The open end of a wheel hub has to be closed, sealed and given its second bearing. Measure from the hub's end face, inward positive.

The hub's bore is 78 mm. A ring gear lies in it from 13 mm on and must be clamped by six M3 x 30 countersunk sealing screws, each with an O-ring under its head, on a 70 mm circle, threaded into the hub beyond the gear. The bearing, 26 mm outside, sits from −5 to 3 and is fitted from inside; a lip seal, 18 mm outside, sits from −9.7 to −5.7 and is fitted from outside. The fork's leg stands at −10.8. A fixed gear carrier, 24.2 mm in radius, starts at 8, and its hub, 17 mm across, at 3.5.

A side knock puts 210 N of thrust and 147 N across the bearing. The wheel runs in wet grass, and an O-ring of 1.5 mm cord is in stock. Yearly need: 30,000.

One piece can do all four jobs: close the hub, hold bearing and seal, and clamp the gear. Die casting in A380 gives the plate, boss, posts and ribs at once; a lathe then cuts everything that has to fit.

The plate is 2.4 mm thick. Its rim reaches 6.5 mm into the bore with 0.03 mm of play a side, so the bearing is centred by the hub. A groove in the rim, 2.2 mm wide and 1.12 mm deep, squeezes the 1.5 mm cord to 1.15 mm.

Six posts reach to 13 mm and press on the ring gear round each screw. They stand outside the carrier's reach, and ribs tie them to the boss.

The bearing's seat ends outward in a shoulder, where the bore steps from 26 to 18 mm; it takes the thrust as solid metal. The boss ends at −9.7, 1.1 mm from the fork. Countersinks keep the screw heads flush, and the O-ring under each head seals its hole, which would otherwise let water past the post into the hub.

The part in OpenSCAD (millimetres):

```openscad
// Hub cover. z runs along the axle, into the hub; the hub's end face, the brief's zero, lies at z = -33.

$fn = 192;
eps = 0.01;

RIB = 2;
GLAND = 1.15;
GLAND_W = 2.2;
M3_CLEAR = 3.4;
M3_SINK = 6.72;
FACE_LEFT = -33;
BOSS_LEFT = -42.7;
BOSS_D = 33.4;
SHELL_WALL = 2.4;
SHELL_BORE = 78;
BOLT_R = 35;
BOLTS = 6;
BOLT_BOSS = 6.4;
COVER_RIM = 6.5;
COVER_GROOVE = 2.7;
COVER_BREAK = 0.3;
WHEEL_BEARING_D = 26;
WHEEL_SEAL_D = 18;  // pressed in from outside, flush with the boss
SEAL_LEAD = 0.8;
SEAL_LEAD_W = 0.5;
LEFT_BEARING = -38;
COVER_MOUTH = -28;
RING_Z = -20;

COVER_R = SHELL_BORE / 2 - 0.03;
RIM_END = FACE_LEFT + COVER_RIM;
GROOVE_Z = FACE_LEFT + COVER_GROOVE;
GROOVE_R = SHELL_BORE / 2 - GLAND;
inner = FACE_LEFT + SHELL_WALL;

module at_bolts() {
    for (k = [0 : BOLTS - 1])
        rotate([0, 0, 30 + 360 * k / BOLTS]) children();
}

// A round post that stands on the plate and narrows upward.
module drafted(r, h, draft) {
    translate([0, 0, inner - eps])
        cylinder(r1 = r + eps * tan(draft), r2 = r - h * tan(draft), h = h + eps);
}

// Half the section of the plate and its rim, with the rim's broken edge.
module plate_section() {
    polygon([
        [BOSS_D / 2 - 2, FACE_LEFT],
        [COVER_R - COVER_BREAK, FACE_LEFT],
        [COVER_R, FACE_LEFT + COVER_BREAK],
        [COVER_R, RIM_END - 0.4],
        [COVER_R - 0.4, RIM_END],
        [BOLT_R + 1, RIM_END],
        [BOLT_R + 0.6, inner],
        [BOSS_D / 2 - 2, inner]
    ]);
}

// Half the section of the bearing boss, with its bored seats and the seal's lead-in.
module boss_section() {
    boss = BOSS_D / 2;
    seal = WHEEL_SEAL_D / 2;
    seat = WHEEL_BEARING_D / 2 - 0.002;  // the bearing's is K7
    // fillet between the plate's floor and the boss's drafted wall
    fillet_r = 0.8;
    wall = atan2(COVER_MOUTH - inner, -0.3);
    centre = [boss - 0.3 + fillet_r / tan(wall / 2), inner + fillet_r];
    steps = 16;
    polygon(concat(
        [
            [seal + SEAL_LEAD_W, BOSS_LEFT],
            [boss - 1, BOSS_LEFT],
            [boss - 0.2, BOSS_LEFT + 0.8],
            [boss + 0.1, FACE_LEFT],
            [boss + 1, inner]
        ],
        [for (i = [0 : steps])
            let (a = 270 - (180 - wall) * i / steps)
            centre + fillet_r * [cos(a), sin(a)]],
        [
            [boss - 0.6, COVER_MOUTH],
            [seat + 0.4, COVER_MOUTH],
            [seat, COVER_MOUTH - 0.4],
            [seat, LEFT_BEARING],
            [seal, LEFT_BEARING],
            [seal, BOSS_LEFT + SEAL_LEAD]
        ]
    ));
}

module cover_body() {
    rotate_extrude() {
        plate_section();
        boss_section();
    }
    // posts that clamp the ring gear, and ribs
    at_bolts() {
        translate([BOLT_R, 0, 0])
            drafted((BOLT_BOSS + 0.4) / 2, RING_Z - inner, 2);
        hull()
            for (x = [BOSS_D / 2 - 1, BOLT_R])
                translate([x, 0, 0]) drafted(RIB / 2, 2, 5);
    }
}

difference() {
    cover_body();

    // the O-ring's groove
    rotate_extrude()
        translate([GROOVE_R, GROOVE_Z]) square([GLAND + 1, GLAND_W]);

    // countersunk screw holes through the posts
    at_bolts() translate([BOLT_R, 0, FACE_LEFT]) {
        translate([0, 0, -eps])
            cylinder(d = M3_CLEAR, h = RING_Z - FACE_LEFT + 2 * eps);
        translate([0, 0, -eps])
            cylinder(r1 = M3_SINK / 2 + eps, r2 = M3_SINK / 2 - 2, h = 2 + eps);
    }
}
```
